- Stops a desk drawer from being pulled out by accident, yet lets it be taken out on purpose from below.
- Hangs under the drawer, whose bottom is 6 mm thick. Above that stands the drawer's back: beech, 15 mm thick, 69 high.
- At full travel it must strike the rear face of a fixed rail. The rail's top is 20 mm below the drawer bottom's underside, and its lower face 42 mm below.
- Nothing may show below the rail.
- Sideways there is 170 mm free from the drawer's middle to the nearer runner. With the drawer shut, a wall stands 7.5 mm behind the drawer's back.
- Load: a 150 N jerk.
- Indoors, hidden; 300 a year.

A plain beech block, held by two screws from below, can be removed with a screwdriver. It is 32 mm high: 20 to reach the rail and 12 to overlap it. It ends 10 mm above the rail's lower face, out of sight.

Its 15 mm thickness matches the drawer's back, so it stays clear of the wall behind. It is 100 mm long, with the screws 22 mm either side of the middle.

The jerk acts about 26 mm below the block's top and tips it about its rear edge, 7.5 mm from the screws: 150 × 26 / 7.5 / 2 = 260 N in each. Screws of 4 × 60 pass through block and bottom and leave 22 mm of thread in the drawer's back. The block is crosscut from planed strip, drilled 4.5 mm and countersunk below.

The part in CadQuery (millimetres):

```python
"""Drawer stop. z = 0 is its lower face; its top, at z = 32, meets the drawer bottom's underside."""

import cadquery as cq

END_T = 15
STOP_L, STOP_H, STOP_SCREW_X = 100, 32, 22  # block under the drawer back
STOP_SCREW = (4, 60)
CLEARANCE = {3: 3.3, 4: 4.5}

d = STOP_SCREW[0]
result = (
    cq.Workplane("XY")
    .box(STOP_L, END_T, STOP_H, centered=(True, True, False))
    .faces("<Z")
    .workplane()
    .pushPoints([(s * STOP_SCREW_X, 0) for s in (-1, 1)])
    .cskHole(CLEARANCE[d], 2 * d, 90)
)
```
